Where the charging lead leaves its little plastic case, something has to stop it from being pulled out or kinked. The lead is round, 1.8 mm, with a TPE jacket and two thin cores soldered to a board inside. People will tug it with 20 N, and those joints must feel none of it.

Measure from the outer face of the case's end wall. The wall is 2 mm thick and split at mid-height, so the part can be laid in before the case closes. Its window can be cut to suit you, up to 5 mm wide and 4 mm high. Inside the wall there's room 10 mm wide and 5 mm high, for 2.5 mm inward, less a 1.5 mm rounding where the wall meets roof and floor. Outside, the wall is rounded by 3.5 mm toward roof and floor, so that only the middle millimetre or so of its height is flat; measure from there. Nothing else is in the way. Yearly need: 20,000.

The pull has to go from the jacket into the wall. I mould the part straight onto the lead in TPE, which fuses with the TPE jacket over 9.9 mm. That is about 56 mm² of bond, so 20 N means 0.4 MPa.

A neck of 4.4 x 3.4 mm fills the window. It is 2.1 mm long, so the 2 mm wall fits with 0.1 mm to spare. Behind it a collar 7 mm wide and 2.2 mm thick overlaps the wall by 1.3 mm at each side. With the 0.1 mm to spare, that takes 2.3 of the 2.5 mm inside the wall. 20 N shears the collar at both sides, 2 x 3.4 x 2.2 = 15 mm², with about 1.3 MPa, but its sides could fold and slip through first. Each takes 10 N at half the overlap, 0.65 mm, on a section of 3.4 x 2.2² / 6 = 2.7 mm³. That is 2.4 MPa, and a soft TPE has doubled its length at 3 to 5 MPa.

The folding sets the collar's thickness: at 1.2 mm the shear would be only 2.5 MPa, but the folding 8 MPa, and the collar couldn't be relied on for 20 N. The pull should still be tested, as the material is soft. The neck is rectangular, so the lead can't twist in the case.

Outside, a tail 5.6 mm long tapers from 7 x 5 mm. Two grooves round it let it bend gradually where the lead would otherwise kink. Its root meets the wall at mid-height; the wall's rounding leaves up to 0.6 mm open at the root's upper and lower edges, which does no harm.

The part in CadQuery (millimetres):

```python
"""Strain relief."""

import cadquery as cq

CASE_TAIL_WALL = 2
CORD_D = 1.8
RELIEF_W, RELIEF_T, RELIEF_L, RELIEF_RIBS, RELIEF_TAPER = 7, 5, 5.6, 3, 7
NECK_W, NECK_T, NECK_L, COLLAR_L = 4.4, 3.4, CASE_TAIL_WALL + 0.1, 2.2  # a thinner collar could fold through the window


def rounded_rect(width, thick, radius):
    return cq.Sketch().rect(width, thick).vertices().fillet(radius)


def ribbed_tail(width, thick, length, ribs):
    """A tapered, ribbed sleeve along +x, as on both ends of the charging lead."""
    pitch = length / (ribs - 0.35)
    tail = (
        cq.Workplane("YZ")
        .placeSketch(rounded_rect(width, thick, 1.2))
        .extrude(length, taper=RELIEF_TAPER)
    )
    for k in range(ribs - 1):
        plane = cq.Workplane("YZ", origin=(pitch * (k + 0.65), 0, 0))
        core = plane.placeSketch(rounded_rect(width - 2.4, thick - 1.8, 0.8)).extrude(pitch * 0.35)
        groove = plane.rect(width, thick).extrude(pitch * 0.35).cut(core)
        tail = tail.cut(groove)
    return tail


def cord_length(start, end):
    """A straight length of the charging lead along x."""
    return cq.Workplane("YZ", origin=(start, 0, 0)).circle(CORD_D / 2).extrude(end - start)


def relief_outside():
    neck = cq.Workplane("XY", origin=(-NECK_L, 0, 0)).box(
        NECK_L, NECK_W, NECK_T, centered=(False, True, True)
    )
    collar = cq.Workplane("XY", origin=(-NECK_L - COLLAR_L, 0, 0)).box(
        COLLAR_L, RELIEF_W, NECK_T, centered=(False, True, True)
    )
    return ribbed_tail(RELIEF_W, RELIEF_T, RELIEF_L, RELIEF_RIBS).union(neck).union(collar)


def make_strain_relief():
    """From the case's outer face; it is moulded on the lead and fuses with its TPE jacket, and neck and collar lock it in the end wall."""
    return relief_outside().cut(cord_length(-NECK_L - COLLAR_L, RELIEF_L))


result = make_strain_relief()
```
